Between a welding robot's tool flange and the torch's shock sensor we need a spacer that keeps welding current out of the robot, even if the torch's own insulation fails.

Datum: the tool flange's face, on its axis. The flange has a 36 mm bore, six M4 threads on a 46 mm circle from 0° in steps of 60°, and a 4 mm dowel at 90° on that circle, standing 5 mm proud. The sensor is 62 mm across with a 28 mm bore. It is held by three M4 screws on a 46 mm circle at 30°, 150° and 270°, which come down from its side.

The torch cable passes through the middle, and so does the sensor's lead, which leaves the sensor's underside 14.8 mm from the axis. The tool weighs 6 kg, with its centre 100 mm out, and is jerked about. Height available: 15 mm. It gets warm and dusty. 1,500 a year.

The part must be strong, stay true when warm, and not conduct. Phenolic laminate does that and machines well; acetal would creep under the screws. It is turned from a disc cut out of sheet, then drilled and tapped. In rod the plies run lengthwise, and the tapped holes could split them.

No screw may bridge it, so there are two separate sets. The flange's screws sit in pockets, on 5 mm of laminate. With washer and head they end 3.2 mm below the sensor. The sensor's screws go into steel thread bushes, 8 mm long, which stop 5 mm above the flange. Together that makes the part 13 mm thick. Sideways, about 4 mm of laminate parts each bush from the nearest pocket.

The end of their thread stops the bushes there: these three holes are blind, drilled 10.25 mm deep from the sensor's side and tapped 8 mm deep. If the thread ran through all 13 mm, a bush that turns with its screw could work down the last 5 mm onto the flange and bridge the part. The floor that is left, 1.8 mm at its thinnest, also keeps an overlong screw off the flange.

The bushes also spare the laminate from M4 threads that would strip when the sensor is changed.

A spigot of 35.96 mm, 3 mm long, centres the part in the flange, and a 4.1 mm hole takes the dowel. The 32 mm bore is wider than the sensor's, so the cable doesn't rub here and the sensor's lead isn't pinched.

CAD program (build123d, mm):

```python
"""Torch adapter. Z is the tool flange's axis and points to the sensor; the flange's face lies at z = 104."""

import math
from dataclasses import dataclass
from build123d import *

X, Y, Z = Vector(1, 0, 0), Vector(0, 1, 0), Vector(0, 0, 1)
J2_OFFSET, J2_HEIGHT = 160, 330
ARM_LENGTH = 560
J4_OFFSET = 130
FLANGE_FACE = 104
POSE = {"J1": 71, "J2": 24.5, "J3": 5.5, "J4": 6, "J5": -72, "J6": 0}
DECK_TOP = 130
PLATE = 16
COLUMN_LENGTH = 308
BASE_LEVEL = DECK_TOP + COLUMN_LENGTH + 2 * PLATE
TURNTABLE_TOP = 175
J1_MODULE = 1.5
J1_PINION_TEETH = 24
J1_WHEEL_TEETH = 88
J1_MOTOR_ANGLE = 150
J1_CENTRES = J1_MODULE * (J1_PINION_TEETH + J1_WHEEL_TEETH) / 2
J2_MOTOR_FACE = 48
J3_MOTOR_FACE = 55
ELBOW_BACK = 10
J4_CENTRES = 84
DRIVE_SEAT = 52
J5_MOTOR_AT, J6_MOTOR_AT = (432, 49), (500, 44)
TORCH_STACK = {"adapter": FLANGE_FACE, "sensor": 117, "holder": 154, "cone": 188, "neck": 200}
PITCH = {3: 0.5, 4: 0.7, 5: 0.8, 6: 1, 8: 1.25, 10: 1.5, 12: 1.75, 16: 2, 20: 2.5}
CLEAR = {3: 3.4, 4: 4.5, 5: 5.5, 6: 6.6, 8: 9, 10: 11, 16: 18}
CUT = Mode.SUBTRACT


def facing(point, way):
    """The plane through a point that looks along way."""
    way = Vector(way)
    across = Y if abs(way.X) > 0.99 else X if abs(way.X) < 0.01 else Z.cross(way)
    return Plane(Vector(point), x_dir=across, z_dir=way)


def polar(radius, angle, z=0):
    return Vector(radius * math.cos(math.radians(angle)), radius * math.sin(math.radians(angle)), z)


def ring(count, circle, centre=(0, 0, 0), way=Z, start=0):
    """Points evenly spaced on a pitch circle."""
    return [facing(centre, way).from_local_coords(polar(circle / 2, start + 360 * k / count)) for k in range(count)]


def chamfered(profile):
    """An outline of (r, z), in which a third number breaks that corner."""
    out = []
    for before, corner, after in zip(profile[-1:] + profile, profile, profile[1:] + profile[:1]):
        if len(corner) == 2:
            out.append(corner)
            continue
        for other in (before, after):
            share = corner[2] / math.dist(corner[:2], other[:2])
            out.append(tuple(c + (o - c) * share for c, o in zip(corner[:2], other)))
    return out


def outline(points, radius=0):
    """A flat face through corner points, with its corners rounded."""
    area = sum(a[0] * b[1] - a[1] * b[0] for a, b in zip(points, points[1:] + points[:1]))
    face = Face(Wire.make_polygon([(x, y, 0) for x, y in (points if area > 0 else points[::-1])]))
    return face.fillet_2d(radius, face.vertices()) if radius else face


def spun(profile, plane=Plane.XY):
    """A solid of revolution about the plane's normal, from an outline of (r, z)."""
    face = Face(Wire.make_polygon([(r, 0, z) for r, z in chamfered(profile)]))
    return Solid.revolve(face, 360, Axis.Z).transform_shape(plane.reverse_transform)


def turn(profile, mode=Mode.ADD):
    """Revolves an outline of (r, z) about Z in the part being built."""
    revolve(Plane.XZ * outline(chamfered(profile)), Axis.Z, mode=mode)


@dataclass
class Holes:
    """Drilled holes that open toward way. With thread, d is the thread's size and thread its length. sink: the diameter of a 90 degree countersink."""
    name: str
    points: list
    way: Vector
    d: float
    depth: float
    thread: float = 0
    through: bool = False
    ream: bool = False
    flat: bool = False
    above: float = 0
    fine: float = 0
    sink: float = 0

    @property
    def pitch(self):
        return self.fine or PITCH[self.d]

    @property
    def drill(self):
        return round(self.d - self.pitch + 0.001, 1) if self.thread else self.d - 0.2 * self.ream

    def solids(self):
        r, core = self.d / 2, self.drill / 2
        full = self.thread or self.depth
        point = 0 if self.through or self.flat else core * math.tan(math.radians(20))
        steps = [(core, -full), (core, -self.depth)] if full < self.depth else []
        mouth = [(self.sink / 2, 0), (r, r - self.sink / 2)] if self.sink else [(r, self.above)]
        profile = [(0, self.above), *mouth, (r, -full), *steps, (0, -self.depth - point)]
        return [spun(profile, facing(p, self.way)) for p in self.points]


def tapped(name, points, way, size, length, **more):
    depth = length if more.get("through") else length + 3 * (more.get("fine") or PITCH[size])
    return Holes(name, points, way, size, depth, thread=length, **more)


def clearance(name, points, way, size, depth):
    return Holes(name, points, way, CLEAR[size], depth, through=True)


def spot_faces(name, points, way, d, height):
    return Holes(name, points, way, d, 0, flat=True, above=height)


def machine(features):
    """Cuts holes and screw seats from the part being built."""
    for feature in features:
        add(feature.solids(), mode=CUT, clean=False)


@dataclass(frozen=True)
class Servo:
    """An AC servo motor: flange face on z = 0, shaft toward +z, sockets on its +x side."""
    title: str
    square: float
    length: float
    flange: float
    pilot: float
    circle: float
    screw: int
    shaft: tuple
    grams: int
    plugs: tuple
    socket_levels: tuple

    @property
    def stator_end(self):
        return -round(0.62 * self.length)

    @property
    def brake_end(self):
        return -round(0.82 * self.length)

    @property
    def socket(self):
        return (22, 22, 22) if self.square >= 100 else (8, 12, 12)

    @property
    def sockets(self):
        """Middles of the power and encoder sockets."""
        return [Vector((self.square + self.socket[0]) / 2, 0, z) for z in self.socket_levels]


SERVO_1000 = Servo("AC servo motor 200 V 1000 W 3.18 N m, oil seal, 24 V brake, absolute encoder", 100, 142, 10, 95, 115, 8, (19, 35), 4700, ("M17", "M12 8"), (-76, -102))
SERVO_1300 = Servo("AC servo motor 200 V 1300 W 4.14 N m, oil seal, 24 V brake, absolute encoder", 100, 158, 10, 95, 115, 8, (19, 35), 5500, ("M17", "M12 8"), (-86, -113))
SERVO_750 = Servo("AC servo motor 200 V 750 W 2.39 N m, oil seal, 24 V brake, absolute encoder", 80, 129, 8, 70, 90, 5, (19, 35), 2900, ("Mini-Fit 2x3", "Micro-Fit 2x4"), (-48, -70))
SERVO_200 = Servo("AC servo motor 200 V 200 W 0.64 N m, 24 V brake, absolute encoder", 60, 97, 7, 50, 70, 4, (11, 25), 1100, ("Micro-Fit 2x3", "JST PH 7"), (-28, -46))
SERVO_100 = Servo("AC servo motor 200 V 100 W 0.32 N m, 24 V brake, absolute encoder", 40, 101, 6, 30, 46, 4, (8, 25), 650, ("Micro-Fit 2x3", "JST GH 7"), (-56, -72))
J1_MOTOR_AT = polar(J1_CENTRES, J1_MOTOR_ANGLE, TURNTABLE_TOP)


def on_j4(x, y=0, z=0):
    return Vector(x, J4_OFFSET + y, z)


TOOL_BOLTS = (6, 46)
TOOL_DOWEL = polar(TOOL_BOLTS[1] / 2, 90, FLANGE_FACE)
SENSOR_BOLTS = (3, 46)
ADAPTER_BORE, ADAPTER_SEAT, THREAD_BUSH = 32, FLANGE_FACE + 5, (6, 0.75, 0, -8)
ADAPTER = [(ADAPTER_BORE / 2, FLANGE_FACE - 3, 0.8), (17.98, FLANGE_FACE - 3, 0.5), (17.98, FLANGE_FACE), (30.5, FLANGE_FACE, 0.5), (30.5, TORCH_STACK["sensor"], 0.5), (ADAPTER_BORE / 2, TORCH_STACK["sensor"], 0.5)]
# The thread bushes' holes are blind, so that a bush that turns with its screw can't reach the flange
ADAPTER_CUTS = [spot_faces("screw seats", ring(*TOOL_BOLTS, (0, 0, ADAPTER_SEAT)), Z, 9.5, 8), clearance("flange screws", ring(*TOOL_BOLTS, (0, 0, ADAPTER_SEAT)), Z, 4, 5),
                tapped("thread bushes", ring(*SENSOR_BOLTS, (0, 0, TORCH_STACK["sensor"]), Z, 30), Z, THREAD_BUSH[0], -THREAD_BUSH[3], fine=THREAD_BUSH[1]), Holes("dowel hole", [TOOL_DOWEL], -Z, 4.1, 6)]
BASE = Pos(0, 0, BASE_LEVEL) * Rot(0, 0, -90)
SHOULDER = BASE * Rot(0, 0, POSE["J1"])
J2_AXIS = SHOULDER * Pos(J2_OFFSET, 0, J2_HEIGHT) * Rot(90, 0, 0)
ARM = J2_AXIS * Rot(0, 0, 90 - POSE["J2"])
ELBOW = ARM * Pos(ARM_LENGTH, 0, 0) * Rot(0, 0, POSE["J3"] - 90)
FOREARM = ELBOW * Pos(0, J4_OFFSET, 0) * Rot(POSE["J4"], 0, 0)


def at(frame, point=(0, 0, 0), way=Z, across=None):
    """A place in a frame, with its Z along way."""
    return frame * Location(Plane(Vector(point), x_dir=across, z_dir=way) if across else facing(point, way))


def point(frame, *p):
    return [round(v, 3) for v in (frame * Pos(Vector(*p))).position]


def heading(frame, *way):
    return [round(v, 6) for v in ((frame * Pos(Vector(*way))).position - frame.position).normalized()]


J1_MOTOR = SHOULDER * Pos(J1_MOTOR_AT) * Rot(0, 0, J1_MOTOR_ANGLE - 90) * Rot(180, 0, 0)
J2_MOTOR = J2_AXIS * Pos(0, 0, J2_MOTOR_FACE) * Rot(0, 0, 180)
J3_MOTOR = ELBOW * Pos(0, 0, J3_MOTOR_FACE) * Rot(0, 0, 45)
J4_MOTOR = at(ELBOW, on_j4(ELBOW_BACK, 0, -J4_CENTRES), -X, Z)
J5_MOTOR = at(FOREARM, (*J5_MOTOR_AT, DRIVE_SEAT), Z, -X)
J6_MOTOR = at(FOREARM, (*J6_MOTOR_AT, -DRIVE_SEAT), -Z, -X)


def end(piece, by, frame, where, out, **more):
    return {"on": piece, "by": by, "at": point(frame, where), "out": heading(frame, out), **more}


MOTORS = {1: (SERVO_1000, "Motor 1000 W {}-1", J1_MOTOR, (Y, Y), 18, 5.2, 0.8), 2: (SERVO_1300, "Motor 1300 W {}-1", J2_MOTOR, (X, X), 16, 6.8, 0.8),
          3: (SERVO_750, "Motor 750 W {}-1", J3_MOTOR, (X, X), 18, 4, 0.4), 4: (SERVO_200, "Motor 200 W {}-1", J4_MOTOR, (Z, -Y), 24, 1.5, 0.3),
          5: (SERVO_100, "Motor 100 W {}-1", J5_MOTOR, (X, X), 24, 1.1, 0.3), 6: (SERVO_100, "Motor 100 W {}-2", J6_MOTOR, (Z, -Y), 24, 1.1, 0.3)}
motor_ends, wrist_ends, motor_wires, wrist_wires, encoder_cables, wrist_cables, supply_cores = {}, {}, [], [], [], [], []
for n, (motor, copy, place, ways, gauge, amps, brake_amps) in MOTORS.items():
    for name, plug, socket, way in zip((f"m{n}", f"e{n}"), motor.plugs, motor.sockets, ways):
        mouth = socket + way * abs(way.dot(Vector(motor.socket))) / 2
        (wrist_ends if n > 4 else motor_ends)[name] = end(copy.format("stator" if socket.Z > motor.stator_end else "brake"), plug, place, mouth, way, row=heading(place, Y if way.Z else Z),
                                                          keyed="numbered sleeves", fitted_in_place=n in (3, 4), **({"after": "@J4 motor"} if n == 4 else {}))
    motor_ends[f"b{n}"] = {"board": "Battery board-1", "ref": f"J{n}", "keyed": "numbered sleeves"}
    cores = [("U", gauge, "red", amps), ("V", gauge, "white", amps), ("W", gauge, "black", amps), ("PE", gauge, "green-yellow", 0),
             ("BRAKE+", 24, "yellow", brake_amps), ("BRAKE-", 24, "blue", brake_amps)]
    for pin, (core, size, colour, load) in enumerate(cores, 1):
        net, source = ("PE", f"earths.{n}") if core == "PE" else (f"{core}{n}", f"power.{len(supply_cores) + 1}")
        wire, inline = f"AWG{size} PTFE {colour}", f"motors.{6 * (n - 5) + pin}"
        motor_wires.append([net, source, inline if n > 4 else f"m{n}.{pin}", wire, load])
        if n > 4:
            wrist_wires.append([net, inline, f"m{n}.{pin}", wire, load])
        if core != "PE":
            supply_cores.append((net, f"{colour} {1.5 if size < 24 else 0.5} mm2", load))
    cores = [("+5V", "red", 0.07), ("GND", "black", 0.07), ("VBAT", "orange", 0), ("GND", "brown", 0), (f"PS{n}+", "blue", 0), (f"PS{n}-", "violet", 0), ("SHIELD", "grey", 0)]
    stops = [(f"b{n}", 0), *[("encoders", 7 * (n - 5))] * (n > 4), (f"e{n}", 0)]
    for cables, (a, first_a), (b, first_b) in zip((encoder_cables, wrist_cables), stops, stops[1:]):
        cables.append({"kind": "6x0.08 screened twisted-pair robot cable with drain wire", "d": 3.2, "from": a, "to": b,
                       "cores": [[net, str(first_a + pin), str(first_b + pin), colour, load] for pin, (net, colour, load) in enumerate(cores, 1)]})
supply_cores.append(("PE", "green-yellow 2.5 mm2", 0))
profile = ADAPTER
cuts = ADAPTER_CUTS

with BuildPart() as piece:
    turn(profile)
    machine(cuts)

result = piece.part
```
